The little finger of a prosthetic hand has a fingertip that must curl as the finger closes. A pair of these links, one on each side of the fingertip's tongue, pulls it round. That makes 2,000 a year.

Take the lower pivot as datum: a fixed 2 mm dowel on which the link turns. The upper pivot is a 2.46 mm pin in the fingertip, 33.32 mm away. Beside the tongue there is 1.5 mm of free width up to the wall of the knuckle bracket's slot.

With 80 N on the straight fingertip, each link is pulled with 150 N. The joint is open to sweat and dust, and nobody will oil it.

A flat link between two pins needs no more than sheet, so this is laser cut from 1.2 mm hard phosphor bronze CuSn8, which stands sweat without a coating. Out of the 1.5 mm of width, that leaves 0.3 mm of play in all.

Stainless 304 would stand sweat too, but it doesn't suit a joint that nobody oils. The dowel is hardened stainless, and 150 N on 2 × 1.2 mm presses the hole on it with 63 MPa, at which soft 304 is prone to gall and wear when dry. The bronze runs far better on a hard pin without oil, and has a higher yield strength than soft 304. It takes a fibre laser to cut, since it reflects most of a CO2 laser's beam.

The holes are reamed after cutting, since a cut edge is too rough to run on a pin: 2.03 mm for the dowel and 2.5 mm for the upper pin, 33.32 mm apart.

The eyes have a radius of 2.4 mm. At the larger hole, 2 × 1.15 × 1.2 = 2.8 mm² remains, so 150 N gives 54 MPa, far below yield. Between the eyes the bar narrows to 3 mm. That is still 3.6 mm², more than at the eye, so the waist isn't the weak point. Hollows of 4 mm radius blend it into the eyes.

The part in CadQuery (millimetres):

```python
"""Short bar."""

import math
import cadquery as cq

DOWEL_RUN = 2.03
SEGMENT_L = {"Long": 41.5, "Medium": 36, "Short": 33}
BAR_ROOT, BAR_HEAD = (6.2, 4.8), (-6.5, 2.6)  # coupling pins, from the knuckle and from the middle joint
PIVOT = 2.5
BAR_T = 1.2  # sheet of hard phosphor bronze CuSn8, which runs on the hardened dowel without oil
BAR_EYE = 2.4
BAR_WAIST = 1.5


def bar_span(size):
    return BAR_ROOT, (BAR_HEAD[0], SEGMENT_L[size] + BAR_HEAD[1])


def bar_outline(length, waist=BAR_WAIST):
    hollow = 4
    neck = math.sqrt((BAR_EYE + hollow) ** 2 - (waist + hollow) ** 2) + 0.6
    side = waist + hollow
    # ends of the short straight between the eye and the hollow
    out = math.atan2(side, neck) + math.acos((BAR_EYE + hollow) / math.hypot(neck, side))
    ex, ey = BAR_EYE * math.cos(out), BAR_EYE * math.sin(out)
    hx, hy = neck - hollow * math.cos(out), side - hollow * math.sin(out)
    return (
        cq.Workplane("XY")
        .moveTo(ex, ey)
        .threePointArc((-BAR_EYE, 0), (ex, -ey))
        .lineTo(hx, -hy)
        .tangentArcPoint((neck, -waist), relative=False)
        .lineTo(length - neck, -waist)
        .tangentArcPoint((length - hx, -hy), relative=False)
        .lineTo(length - ex, -ey)
        .threePointArc((length + BAR_EYE, 0), (length - ex, ey))
        .lineTo(length - hx, hy)
        .tangentArcPoint((length - neck, waist), relative=False)
        .lineTo(neck, waist)
        .tangentArcPoint((hx, hy), relative=False)
        .close()
    )


size = "Short"
length = math.dist(*bar_span(size))

result = (
    bar_outline(length)
    .extrude(BAR_T)
    .faces(">Z")
    .workplane(origin=(0, 0, BAR_T))
    .hole(DOWEL_RUN)
    .moveTo(length, 0)
    .hole(PIVOT)
)
```
